Wanted: the adjusting needle of a small air throttle, 2,400 a year. It meters the air that brakes a cylinder's piston, must shut fully, and should go from shut to open in three to five turns of a small screwdriver.

Zero is the 3 mm circle of the seat, at the mouth of a 3 mm hole. Air arrives from the side between 1.75 and 4.25 mm above it, in a 7.2 mm chamber. The cylinder's supply is 10 bar, but the air trapped ahead of the piston must pass 13 bar to brake it, as it bears only on the ring between 25 and 50 mm diameter. From 5.75 to 13.75 mm the needle passes through a 5 mm smooth barrel, where it must be sealed. Above that it runs in an M4 x 0.5 thread up to 17.75 mm, then in a 4.2 mm hole that ends at 19.25 mm.

The barrel's upper end must stop the needle 2 mm above its shut position. The setting must stay put under vibration. Surroundings are damp, -29 to +82 °C.

With a 0.5 mm pitch, 2 mm of travel is four turns. A cone of 15° to the axis opens the gap by 0.13 mm a side for each of the first turns, fine enough to tune by hand. Its tip reaches 1.5 mm into the seat hole when shut.

The needle is turned from stainless 303, which stands the damp. Cone and O-ring groove are cut in one chucking, so that the seal doesn't push the cone off its seat.

A 4.9 mm collar carries a 3.5 x 1 mm O-ring 10 mm above the seat, inside the barrel at both ends of travel. The groove squeezes it to 0.75 mm, and its friction holds the setting. The collar's top is at 11.75 mm, so it meets the barrel's end after 2 mm. Air lifts it with 2 N per bar: 26 N at 13 bar, and even a peak of 30 bar would give only 59 N, which is little for an M4 thread.

A neck gives the M4 thread its run-out. The top, at 19 mm, has a 0.7 mm slot.

The part in OpenSCAD (millimetres):

```openscad
// Cushion needle. z = 0 is the circle of the cone that meets the seat.

$fn = 96;

BLOCK = 68.5;
PANEL_DEPTH = 0.5;
TOP = BLOCK / 2 - PANEL_DEPTH;  // outer face of the block around the needle, from the cylinder's axis, as SEAT_Y is
M4 = 4;
POCKET_DEPTH = 4.5;
RETAINER_L = 10;
BARREL_L = 8;
SEAT_D = 3;
SEAT_Y = 13.5;
NEEDLE_L = 19;
NEEDLE_EDGE = 0.3;
NEEDLE_SLOT_W = 0.7;  // for a 0.6 x 3.5 blade
NEEDLE_SLOT_DEPTH = 1.2;
NEEDLE_TRAVEL = 2;
CONE = 15;
TIP_L = 1.5;
COLLAR_D = 4.9;
COLLAR_FROM = 3.5;
STEM_NECK_D = 3.3;
STEM_NECK_L = 1.1;
RING_AT = 10;
RING_GROOVE_D = 3.5;
RING_GROOVE_W = 1.4;
COLLAR_TO = TOP - POCKET_DEPTH - RETAINER_L + BARREL_L - SEAT_Y - NEEDLE_TRAVEL;  // meets the barrel's end when fully open

module needle() {
    rotate_extrude()
        polygon([
            [0, -TIP_L],
            [SEAT_D / 2 - TIP_L * tan(CONE), -TIP_L],
            [M4 / 2, (M4 - SEAT_D) / 2 / tan(CONE)],
            [M4 / 2, COLLAR_FROM],
            [COLLAR_D / 2 - NEEDLE_EDGE, COLLAR_FROM],
            [COLLAR_D / 2, COLLAR_FROM + NEEDLE_EDGE],
            [COLLAR_D / 2, RING_AT - RING_GROOVE_W / 2],
            [RING_GROOVE_D / 2, RING_AT - RING_GROOVE_W / 2],
            [RING_GROOVE_D / 2, RING_AT + RING_GROOVE_W / 2],
            [COLLAR_D / 2, RING_AT + RING_GROOVE_W / 2],
            [COLLAR_D / 2, COLLAR_TO],
            [STEM_NECK_D / 2, COLLAR_TO],
            [STEM_NECK_D / 2, COLLAR_TO + STEM_NECK_L],
            [M4 / 2, COLLAR_TO + STEM_NECK_L],
            [M4 / 2, NEEDLE_L - NEEDLE_EDGE],
            [M4 / 2 - NEEDLE_EDGE, NEEDLE_L],
            [0, NEEDLE_L],
        ]);
}

module slot() {
    translate([0, 0, NEEDLE_L])
        cube([COLLAR_D, NEEDLE_SLOT_W, 2 * NEEDLE_SLOT_DEPTH], center = true);
}

difference() {
    needle();
    slot();
}
```
